Inside the robot's neck, a small gearmotor drives a parallel worm shaft at the same speed, 200 rpm, to make the head nod. The same gear should serve on both shafts: 300 a year.

The shafts are 24 mm apart and both 4 mm in diameter. The motor's has a flat 0.5 mm deep, the worm's is round. Measure from the motor's mounting face. The shelf that holds the motor is 4 mm thick. Two screw heads on it reach 7 mm high, and their inner edges are 5.75 mm from the motor's axis. The motor's shaft ends at 20 mm, where the worm's shaft widens to 6 mm.

The gear on the worm's shaft has to be brought in through a 28 mm round notch. Peak torque is 0.33 N m, in both directions. The gears run open, indoors, and must come off for repair.

Equal speed at 24 mm centres fixes the pitch diameter at 24 mm. With module 1 that is 24 teeth and a tip diameter of 26 mm, which passes the 28 mm notch.

The screw heads decide the shape. An 11 mm hub goes down between them, 0.25 mm clear on each side, and the teeth start at 12 mm, well above the heads. They are 8 mm wide and end at 20 mm with the shaft.

The tooth force is 0.33 N m / 0.012 m = 28 N, or about 28 / (8 × 1 × 0.34) = 10 MPa at the root. C45 is ample for that, and gives the M3 set screw in the hub a sound thread. The screw sits at 8.5 mm, bears on the motor's flat or the plain shaft, and lets the gear come off.

Each gear's teeth are thinned by 0.1 mm, so the pair runs freely. It is turned, reamed, hobbed and blackened.

The part in CadQuery (millimetres):

```python
"""Pinion."""

import math
import cadquery as cq

MODULE = 1
BACKLASH = 0.1
PINION_TEETH = 24
GEAR_W = 8
GEARMOTOR_SHAFT = 4
PINION_HUB_D, PINION_HUB_Z, PINION_Z, PINION_SCREW_Z = 11, 5, 12, 8.5  # from the motor's face
SMALL_LEAD_IN = 0.3


def sin(angle):
    return math.sin(math.radians(angle))


def cos(angle):
    return math.cos(math.radians(angle))


def gear_outline(plane, teeth):
    """Involute teeth of 20 degrees; the first stands on +x."""
    r = MODULE * teeth / 2
    base, root, tip = r * cos(20), r - 1.25 * MODULE, r + MODULE
    involute = lambda radius: math.degrees(math.tan(a := math.acos(base / max(radius, base))) - a)
    half = lambda radius: math.degrees((math.pi * MODULE / 2 - BACKLASH) / (2 * r)) + involute(r) - involute(radius)
    spot = lambda radius, angle: (radius * cos(angle), radius * sin(angle))
    outline = plane.moveTo(*spot(root, -half(root)))
    for k in range(teeth):
        middle = 360 * k / teeth
        rise, fall = ([spot(radius, middle + side * half(radius)) for radius in (root, r, tip)] for side in (-1, 1))
        if k > 0:
            outline = outline.lineTo(*rise[0])
        outline = outline.threePointArc(rise[1], rise[2]).lineTo(*fall[2]).threePointArc(fall[1], fall[0])
    return outline.close()


hub = (
    cq.Workplane("XY", origin=(0, 0, PINION_HUB_Z))
    .circle(PINION_HUB_D / 2)
    .extrude(PINION_Z - PINION_HUB_Z)
)
screw = (
    cq.Workplane("YZ", origin=(0, 0, PINION_SCREW_Z))
    .circle(3 / 2)
    .extrude(PINION_HUB_D / 2)
)

gear = (
    gear_outline(cq.Workplane("XY", origin=(0, 0, PINION_Z)), PINION_TEETH)
    .extrude(GEAR_W)
    .union(hub)
    .faces(">Z")
    .workplane(origin=(0, 0, 0))
    .hole(GEARMOTOR_SHAFT)
    .edges("%CIRCLE")
    .filter(lambda e: abs(e.radius() - GEARMOTOR_SHAFT / 2) < 1e-6)
    .chamfer(SMALL_LEAD_IN)
    .cut(screw)
)

result = gear
```
